An oven burner is a steel tube of 25 mm diameter with a flattened front end. This part holds that end, together with the spark electrode and the thermocouple that senses the flame. Positions are from the burner's screw hole, which lies on the oven's centreline; heights are from the pan floor.

- Burner: underside at 13.5, held by one 3.5 mm tapping screw driven from above.
- Pan: holes 28 behind the datum, 44 to each side, for 3.5 mm tapping screws from below.
- Thermocouple: M6 body, upright, 50 behind and 18.5 left.
- Electrode: 5 mm ceramic, upright, 50 behind and 19 right.
- Both must keep their distance from the burner's ports; the spark gap is 3 to 4 mm.
- The burner weighs a quarter of a kilo.
- The bracket runs at about 280 °C.
- 100,000 a year.

A spark gap of 3 to 4 mm leaves little room for stacked errors, so burner, electrode and thermocouple all mount on one piece. Their spacing then depends on one set of pierced holes and not on the pan.

The bracket is a hat section of 1 mm DC01 steel, 78 mm long and 104 mm wide over its feet. Its deck is 13.5 mm above the pan floor and carries the burner's flat end. The feet take the two pan screws outside the webs, where a driver reaches them from below.

A 3.5 mm tapping screw has a pitch of about 1.3 mm, more than the sheet's thickness. I therefore draw collars round the three pilot holes, which gives 1.9 mm of thread. The thermocouple's hole is 6.5 mm and the electrode's 5.5 mm. Enamel closes a hole by about 0.2 mm, so one of 5.2 mm would leave the 5 mm ceramic no clearance; 5.5 mm leaves about 0.3 mm.

It is stamped, bent and enamelled; zinc or paint would not last at 280 °C.

CAD program (CadQuery, mm):

```python
"""Burner bracket, drawn where it sits in the range: x to the right, y to the back, z up.

The burner's screw hole is at x = 0, y = 72; the pan floor is at z = 326.
"""

import cadquery as cq

T = 0.5
BEND_R = 1
PILOT = 2.8
DRAWN_H = 0.9  # collars drawn round pilot holes
MOUTH_H = 306
MOUTH_Z = 538
WALL_H = MOUTH_H + 4 * T
OVEN_LO = MOUTH_Z - WALL_H / 2
PAN_DEEP = 58
PAN_Z = OVEN_LO - PAN_DEEP
BURNER_D, BURNER_Z, BURNER_Y, BURNER_FLAT = 25, 352, 62, 20
PORT_FIRST = 60
DECK_Z, DECK_Y, DECK_T, DECK_SCREW = BURNER_Z - BURNER_D / 2, (60, 138), 1, (44, 100)
BURNER_SCREW_Y, PROBE_Y, PROBE_X, SPARK_X = BURNER_Y + BURNER_FLAT / 2, BURNER_Y + PORT_FIRST, -18.5, 19
ELECTRODE_D = 5
SIDES = (1, -1)


def drawn_holes(body, places, top, t, d=PILOT, high=DRAWN_H):
    """Pilot holes with a collar, whose upper end is at `top`."""
    return (
        body.copyWorkplane(cq.Workplane("XY", origin=(0, 0, top)))
        .pushPoints(places)
        .circle((d + t) / 2)
        .extrude(-(t + high))
        .pushPoints(places)
        .hole(d)
    )


DECK_SCREWS = [(s * DECK_SCREW[0], DECK_SCREW[1]) for s in SIDES]
BURNER_SCREW = (0, BURNER_SCREW_Y)

low, high, foot = PAN_Z + DECK_T / 2, DECK_Z - DECK_T / 2, DECK_SCREW[0]
half = DECK_T / 2
wall = foot - 10

# the bent sheet: sharp section first, then the inner and outer bend radii
bracket = (
    cq.Workplane("XZ", origin=(0, DECK_Y[0], 0))
    .polyline([
        (-foot - 8, low + half),
        (-wall - half, low + half),
        (-wall - half, high + half),
        (wall + half, high + half),
        (wall + half, low + half),
        (foot + 8, low + half),
        (foot + 8, low - half),
        (wall - half, low - half),
        (wall - half, high - half),
        (-wall + half, high - half),
        (-wall + half, low - half),
        (-foot - 8, low - half),
    ])
    .close()
    .extrude(DECK_Y[0] - DECK_Y[1])
)
bracket = (
    bracket.edges("|Y")
    .filter(lambda e: abs(e.Center().x) < foot and low < e.Center().z < high)
    .fillet(BEND_R)
)
bracket = (
    bracket.edges("|Y")
    .filter(lambda e: abs(e.Center().x) < foot and not low < e.Center().z < high)
    .fillet(BEND_R + DECK_T)
)

bracket = drawn_holes(bracket, DECK_SCREWS, PAN_Z + DECK_T + DRAWN_H, DECK_T)
bracket = drawn_holes(bracket, [BURNER_SCREW], DECK_Z, DECK_T)

# probe and spark electrode
bracket = (
    bracket.copyWorkplane(cq.Workplane("XY", origin=(0, 0, DECK_Z)))
    .pushPoints([(PROBE_X, PROBE_Y)])
    .hole(6.5)
    .pushPoints([(SPARK_X, PROBE_Y)])
    .hole(ELECTRODE_D + 0.5)  # enamel closes it by about 0.2
)

result = bracket
```
